Design the cloth strip along the back of the middle finger in an air-driven hand trainer. A tube on brackets above the strip lengthens under pressure, and the strip must turn that into a curl of the finger.

- Datum: the rear wall of the tip holder. On a straight finger, bracket centres lie about 26, 51, 74, 97 and 123 mm behind it.
- Bracket feet are 15.5 mm wide and 7.5 mm long; two prongs pierce the strip under each.
- The cloth over the knuckles ends about 141 mm behind the datum, on a line slanted 10° to the finger's width. The strip is sewn to it edge to edge.
- A fingertip pocket, 17 mm wide with 8 mm corners, ends 12 mm ahead of the datum and is sewn round the strip's end.
- The tube pulls the strip lengthwise with up to 16 N. Stretch is lost motion.
- It bends with the finger 50,000 times.
- Yearly need: 20,000.

Length is what this strip has to keep. It is jersey on neoprene, 1.5 mm thick, with a woven scrim inside: the neoprene pads the bracket feet, and the scrim carries the 16 N. Without the scrim the cloth would stretch and the finger would curl less.

One piece runs from knuckle to tip, about 153 mm, because a cross seam would give under load and rub on a joint.

It is 17 mm wide, the same as the pocket, which leaves 0.75 mm of cloth beside each 15.5 mm foot. The end is rounded at 8 mm to match the pocket's corners, so one seam runs out along one edge, round the tip and back. The 0.75 mm is too narrow to sew in: the stitches need about 3 mm of cloth. The pocket is therefore sewn on first, before any foot is fixed. The feet then stand on the stitches, and the prongs under the pocket go in through its mouth and are pressed up through the strip from inside. The two rows of stitches leave 17 - 2 x 3 = 11 mm between them; a pair of prongs spans 9.2 mm, so it clears the seam by 0.9 mm on each side.

The root is cut at 10° to butt against the knuckle cloth without a double layer.

Everything lies in one plane when flat, so a die cuts it. It rests flat and takes its curve only from the finger.

The part in build123d (millimetres):

```python
"""Middle back, drawn curled as on a closed fist; it is cut flat, and sewn to its pocket before any foot is fixed.

The origin lies on the outer face at the tip holder's rear wall, with X toward the fingertip and Z off the finger.
"""

import math
from collections import namedtuple
from functools import cache
from build123d import *

NECK = 4  # the tube is straight so far on each side of a bracket's middle
STAND = 12  # from the tube's axis down to the cloth
CAP_STAND = 14
Digit = namedtuple("Digit", "at lie sections turn lean")
FINGERTIP = ((31, 26), (30.5, 19))
DIGITS = {
    "thumb": Digit((61, 15.5, 133), (4, -20.5, -96), ((30, 13), (29.5, 4.5), (29, 12), (32, 24), (30.5, 14), (28, 52)), 0, (24, 16)),
    "index": Digit((3, 37.5, 105), (-2.5, 10, -1), ((29, -16), (29.5, 45), (26.5, 18), (25.5, 21), (28.5, 54), *FINGERTIP), 0, (0, -8)),
    "middle": Digit((0, 38.5, 80.5), (3.5, 6, 3), ((29, -6), (34, 45), (31.5, 22), (30.5, 33), (35, 57), *FINGERTIP), 0, (-5, -4)),
    "ring": Digit((0, 38.5, 54.5), (5, 4.5, 9), ((29, -4), (32.5, 46), (30, 21), (29.5, 31), (34.5, 56), *FINGERTIP), 0, (0, 0)),
    "little": Digit((7.5, 19.5, 22), (7, -2.5, 22.5), ((29, 24), (29, 34), (33.5, 39), (34, 60), *FINGERTIP), 55.5, (38.5, 28.5)),
}
BLUE = 1.5
Back = namedtuple("Back", "inner outer root slant")
BACKS = {"index": Back(9.5, 8.5, 0.2, 13), "middle": Back(8.5, 8.5, 0.15, 10), "ring": Back(8.5, 8.5, 0.32, 10), "little": Back(8.5, 8.5, 0.4, 0)}
TIP_LENGTH, TIP_R = 12, 8
STALL_W = 17


def bend_radius(section):
    length, bend = section
    return (length - 2 * NECK) / math.radians(bend)


def along(section, share):
    """The tube's axis at that share of a section's folds, from the bracket behind it: X ahead, Z off the hand."""
    r = bend_radius(section)
    return Pos(NECK, 0, -r) * Rot(0, section[1] * share, 0) * Pos(0, 0, r)


def across(section):
    """From one bracket to the next."""
    return along(section, 1) * Pos(NECK, 0, 0)


@cache
def stations(digit):
    """The tube's axis in the base fitting, in each bracket, and in the tip cap."""
    at, (yaw, pitch, roll), (first, *others), turn, _ = DIGITS[digit]
    start = Pos(at) * Rot(0, -pitch, 0) * Rot(0, 0, yaw) * ON_BACK * Rot(roll, 0, 0)
    found = [start * Rot(turn, 0, 0) * across(first).inverse(), start]
    for section in others:
        found.append(found[-1] * across(section))
    return found


def tip_place(digit):
    """A back's own origin lies on its face, under the tip cap."""
    return stations(digit)[-1] * Pos(0, 0, -CAP_STAND)


ON_BACK = Plane((0, 0, 0), x_dir=(-1, 0, 0), z_dir=(0, 1, 0)).location
Roll = namedtuple("Roll", "at radius angle thickness")


def on_roll(roll, share, depth=0):
    """The place at that share of a curve, so deep under its outer face."""
    return roll.at * Pos(0, 0, -roll.radius) * Rot(0, roll.angle * share, 0) * Pos(0, 0, roll.radius - depth)


def back_rolls(digit, first, flat=NECK):
    """The curves of a digit's back, from that section on. It is flat under each foot, and the tip cap's foot lies deeper."""
    sections, rolls = DIGITS[digit].sections, []
    for k in range(first, len(sections)):
        bend, deeper = math.radians(sections[k][1]), CAP_STAND - STAND if k == len(sections) - 1 else 0
        radius = bend_radius(sections[k]) - STAND + (NECK - flat) / math.tan(bend / 2) - deeper / (1 - math.cos(bend))
        rolls.append(Roll(stations(digit)[k] * Pos(flat, 0, -STAND), radius, sections[k][1], BLUE))
    return rolls


def finger_rolls(digit):
    """The curves of a finger's back from its knuckle on, seen from its tip."""
    return [roll._replace(at=tip_place(digit).inverse() * roll.at) for roll in back_rolls(digit, 1)]


def finger_root(digit):
    """The rear edge of a finger's back runs along this Y."""
    return on_roll(finger_rolls(digit)[0], BACKS[digit].root) * Rot(0, 0, BACKS[digit].slant)


def side_view(place):
    return place.position.X, place.position.Z


def back_line(rolls, depth, end):
    """Curves and flats seen from the side, so deep under the cloth's face, and a last flat up to end."""
    with BuildLine() as line:
        arcs = [ThreePointArc(*(side_view(on_roll(roll, share, depth)) for share in (0, 0.5, 1))) for roll in rolls]
        for arc, ahead in zip(arcs, [*(arc @ 0 for arc in arcs[1:]), end]):
            Line(arc @ 1, ahead)
    return line.line


digit = "middle"

(inner, outer, *_), rolls = BACKS[digit], finger_rolls(digit)
faces = [back_line(rolls, depth, (TIP_LENGTH, -depth)) for depth in (0, BLUE)]
with BuildPart() as part:
    with BuildSketch(Plane.XZ.offset(-inner)):
        with BuildLine():
            add(faces)
            Line(*(side_view(on_roll(rolls[0], 0, depth)) for depth in (0, BLUE)))
            Line((TIP_LENGTH, 0), (TIP_LENGTH, -BLUE))
        make_face()
    extrude(amount=inner + outer)
    fillet(part.edges().filter_by(Axis.Z).filter_by_position(Axis.Z, -BLUE, 0).group_by(Axis.X)[-1], TIP_R)
    with Locations(finger_root(digit)):
        Box(STAND, 2 * STALL_W, STAND, align=(Align.MAX, Align.CENTER, Align.CENTER), mode=Mode.SUBTRACT)

result = part.part
```
